- One of two alike upright walls of a tracked stump grinder's frame; each carries a track motor.
- Datum: floor under the swing axis; x rearward, z up. 
- Between the walls: deck 12 thick, top at z 322, x -188 to 391; cross wall at x 385; top plate, upper face z 456, x 371 to 695; belly pan, underside z 146, x -88 to 678, then rising to (742, 203) and (742, 330).
- Track motor at (520, 268): pilot 100 mm, four M10 screws on a 132 mm circle at 45 degrees.
- M10 screws pass through at (-105, 266) and (55, 266). M10 screws end in the wall at (700, 348) and (718, 279), M8 at (-177, 301), (0, 301) and (177, 306).
- A stalled track pulls 4.7 kN, centred 102 mm outside the wall, and twists the motor with 450 N m.
- The front needs a lashing point.
- The track's beam bears on the outer face, x 95 to 415, up to z 252.
- On the left wall only, the swing cylinder's lug is welded to the outer face, x 362 to 453, z 378 to 393. The cylinder loads it with up to 16.3 kN, nearly along x, 29 mm outside the wall.
- 600 a year.

Everything this wall meets lies in one plane, so it is a flat plate: 10 mm S355, laser-cut, then drilled and tapped. The same blank serves left and right.

The motor's pilot sits in a 100.4 mm hole, which takes the track's pull: 4,700 N / (100 x 10) = 4.7 MPa. The four screws then hold the torque, 450 / (4 x 0.066) = 1.7 kN each. They thread straight into the plate, as do the M10 and M8 screws that end here, so they need no nuts. The pull also tilts the motor, with 4.7 kN x 102 mm = 480 N m, which adds about 1.8 kN of tension in the worst screws.

The upper part starts at x 360, so that the swing cylinder's lug has metal behind its whole seam. The lug straddles the cross wall, which backs the plate, with the deck and the top plate, against the 16.3 kN x 29 mm = 470 N m that twists the lug.

The outline steps from z 318 along the deck up to z 456 at the rear. Along the deck the edge stops 4 mm under the deck's face, which leaves a step for the weld. The bottom edge lies at z 140, 6 mm under the pan, for a seam along it. Corners are rounded by 8 mm, and the upper front one by 25. A triangular eye at the nose takes the lashing strap.

The model, in CadQuery:

```python
"""Frame side, drawn lying flat: x is the brief's x, y is the brief's z, and the thickness runs along z."""

import math
import cadquery as cq

SPROCKET = (520, 268)
MOTOR_BOLT_R = 66
FRAME_T = 10
FRAME_TOP = 456
FRAME_SIDE = [(-205, 150), (-170, 140), (681, 140), (748, 200), (748, 337), (700, 400), (700, FRAME_TOP), (360, FRAME_TOP), (360, 318), (-205, 318)]
NOSE_SCREWS, STAY_SCREWS, COVER_SIDE_SCREWS = [(-105, 266), (55, 266)], [(700, 348), (718, 279)], [(-177, 301), (0, 301), (177, 306)]


def polar(r, angle, centre=(0, 0)):
    return centre[0] + r * math.cos(math.radians(angle)), centre[1] + r * math.sin(math.radians(angle))


def ring_of(count, r, start=0, centre=(0, 0)):
    return [polar(r, start + 360 * k / count, centre) for k in range(count)]


# the top corner at x = 360 has a larger radius than the rest
top_corner = cq.Vector(360, FRAME_TOP, FRAME_T / 2)
frame = (
    cq.Workplane("XY")
    .polyline(FRAME_SIDE)
    .close()
    .extrude(FRAME_T)
    .edges("|Z")
    .filter(lambda e: (e.Center() - top_corner).Length > 1)
    .fillet(8)
    .edges(cq.selectors.NearestToPointSelector(top_corner.toTuple()))
    .fillet(25)
)

# tie-down eye
eye = (
    cq.Workplane("XY")
    .polyline([(-195, 165), (-160, 160), (-195, 272)])
    .close()
    .extrude(FRAME_T)
    .edges("|Z")
    .fillet(6)
)

result = (
    frame.cut(eye)
    .faces(">Z")
    .workplane(origin=(0, 0, 0))
    .pushPoints([SPROCKET])
    .hole(100.4)  # the motor's pilot takes the track's pull
    .pushPoints(ring_of(4, MOTOR_BOLT_R, 45, SPROCKET) + STAY_SCREWS)
    .hole(10)
    .pushPoints([(-150, 206)])
    .hole(26)
    .pushPoints(COVER_SIDE_SCREWS)
    .hole(8)
    .pushPoints(NOSE_SCREWS)
    .hole(11)
)
```
